A light toy drags a tail behind its driven wheels, and the tail needs a wheel that rolls freely. It turns on a split plastic pin, 4.2 mm in diameter, whose centre is 8 mm above the floor.

From the tail's side face, which is the datum, the pin is plain for 4.9 mm. Then come its snap barbs, which stand out 0.4 mm from the pin on two sides. The tail begins to broaden 8.9 mm ahead of the pin's centre.

The wheel carries 0.05 N, and 0.13 N when the toy's panel is laid back. The whole toy has about 0.08 N of drive at the floor, so drag counts. Children push the wheel on and pull it off by hand. Dry, indoors or in the sun. 200,000 a year.

The pin's height gives a wheel of 16 mm, which passes the tail's broad part with 0.9 mm to spare. Its width of 4.6 mm leaves 0.3 mm of float between tail and barbs.

The bore is 4.4 mm, 0.2 over the pin. With a friction of 0.3, drag at the floor is 0.13 × 0.3 × 2.1 / 8 = 0.01 N, an eighth of the drive. A bearing would be wasted here.

It is moulded in ABS, which is cheap and stiff enough for such a load. A solid disc of this width would sink and cool slowly, so a ring-shaped groove 1.9 mm deep separates the hub from the rim and leaves 2.7 mm of web and rim. The groove faces the tail.

The bore has a lead-in on that side too, because this end meets the pin's barbs first and closes the prongs as the child pushes.

The part in build123d (millimetres):

```python
"""Tail wheel."""

import math
from build123d import *

DRAFT = 1  # degrees, on faces along a mould's pull
LEAD_IN = 0.3
PLAY = 0.2  # on the diameter of what runs
WHEEL_EDGE = 0.9
TAIL_WHEEL_D = 16
TAIL_WHEEL_W = 4.6
TAIL_WHEEL_WALL = 2.7
TAIL_HUB_WALL = 1.8
TAIL_PIN_D = 4.2
HANGING = (Align.CENTER, Align.CENTER, Align.MAX)
SLOPE = math.tan(math.radians(DRAFT))


def rounded_outline(corners):
    """A polygon of corners (u, v, radius); radius 0 stays sharp."""
    with BuildSketch() as sketch:
        Polygon(*[(u, v) for u, v, _ in corners], align=None)
        for u, v, radius in corners:
            if radius:
                fillet(sketch.vertices().sort_by_distance((u, v, 0))[0], radius)
    return sketch.sketch


def bore_cutter(d, z0, z1, mouths):
    """A bore from z0 to z1 with a lead-in at the heights listed in mouths."""
    lead = min(LEAD_IN, d / 6)
    start = [(d / 2 + lead, z0), (d / 2, z0 + lead)] if z0 in mouths else [(d / 2, z0)]
    end = [(d / 2, z1 - lead), (d / 2 + lead, z1)] if z1 in mouths else [(d / 2, z1)]
    with BuildPart() as bore:
        with BuildSketch(Plane.XZ):
            Polygon((0, z0), *start, *end, (0, z1), align=None)
        revolve(axis=Axis.Z)
    return bore.part


def dished_wheel(d, width, web):
    """A wheel's web and rim; the outer face is z = 0, the dish opens to -z."""
    r, lean = d / 2, width * SLOPE / 2
    rim = r - web - lean
    with BuildPart() as wheel:
        section = rounded_outline([(0, 0, 0), (0, -web, 0), (rim - lean, -web, 0.4), (rim + lean, -width, 0),
                                   (r, -width, 0.3), (r - lean * 1.2, 0, WHEEL_EDGE)])
        revolve(Plane.XZ * section, Axis.Z)
    return wheel.part


bore = TAIL_PIN_D + PLAY
with BuildPart() as wheel:
    add(dished_wheel(TAIL_WHEEL_D, TAIL_WHEEL_W, TAIL_WHEEL_WALL))  # dished toward the tail, which lies at -z
    Cone(bore / 2 + TAIL_HUB_WALL, bore / 2 + TAIL_HUB_WALL + TAIL_WHEEL_W * SLOPE, TAIL_WHEEL_W, align=HANGING)
    add(bore_cutter(bore, -TAIL_WHEEL_W, 0, [-TAIL_WHEEL_W]), mode=Mode.SUBTRACT)

result = wheel.part
```
